- Holds one end of a fixed pulley axle against the pull of the ropes, inside a welded steel frame.
- Datum: the axle's centre. The axle is 19.98 mm across, level, and square to the frame's flat side wall. Its end has a 1 mm chamfer and stops 0.3 mm short of that wall.
- The axle arrives from below with its pulleys already on it. A hanger in the middle carries it vertically; this part holds it fore and aft only.
- A 26 mm sleeve on the axle ends 8.2 mm from the wall.
- A cover's rim lies against the wall behind this part. Its top front corner is 28.7 mm behind the axle's centre and 9.2 mm below it; from there down, its front edge leans 16 degrees forward.
- Load: 3.8 kN level, toward the rear; 5.2 kN if one of two ropes has broken.
- The wall is 4 mm mild steel and is painted after welding.
- 400 a year, indoors.

Because the axle rises into place, a closed hole is out. I cut a slot that is open at the bottom, with its round end centred on the axle. It is 20.3 mm wide, so the axle slides in with 0.3 mm of play even if the two saddles are slightly out of line.

The saddle is laser-cut from 8 mm cold-drawn flat bar in S235, welds to the wall and leaves 0.2 mm to the sleeve. That is too little for hot-rolled plate: it can be 0.3 mm over size, and with 0.1 mm of paint it would stand 0.2 mm in the sleeve's way. Cold-drawn bar is never over 8 mm thick. Less the gap at its end and the chamfer, the axle bears on 6.7 mm of it: 5,200 / (20 x 6.7) = 39 MPa. The plate is 52 mm wide, which leaves almost 16 mm of steel on each side of the slot, and 26 mm high above the axle's centre, so the two flanks stay tied together. The weld runs along the top, down the front side, and down the rear side only to the axle's height, as the cover's rim passes within 2 mm of the plate below that. The slot and the face toward the sleeve are masked when the frame is painted, as paint would use up the play.

The model, in CadQuery:

```python
"""Axle saddle, with Y up and the origin on the axle's centre line. The pulley axle rises into its slot, whose flank takes the ropes' pull."""

import cadquery as cq

SADDLE_T = 8  # cold-drawn flat bar, never thicker; hot-rolled plate could foul the sleeve
BEARINGS = {"6200": (10, 16.4, 30, 9), "6004": (20, 27, 42, 12), "6005": (25, 32, 47, 12)}  # bore, inner ring, outside, width

slot_w = BEARINGS["6004"][0] + 0.3
slot = cq.Workplane("XY").center(0, -15).slot2D(30 + slot_w, slot_w, 90).extrude(SADDLE_T)

piece = (
    cq.Workplane("XY")
    .center(0, 5)
    .rect(52, 42)
    .extrude(SADDLE_T)
    .edges("|Z")
    .fillet(4)
    .cut(slot)
)

result = piece
```
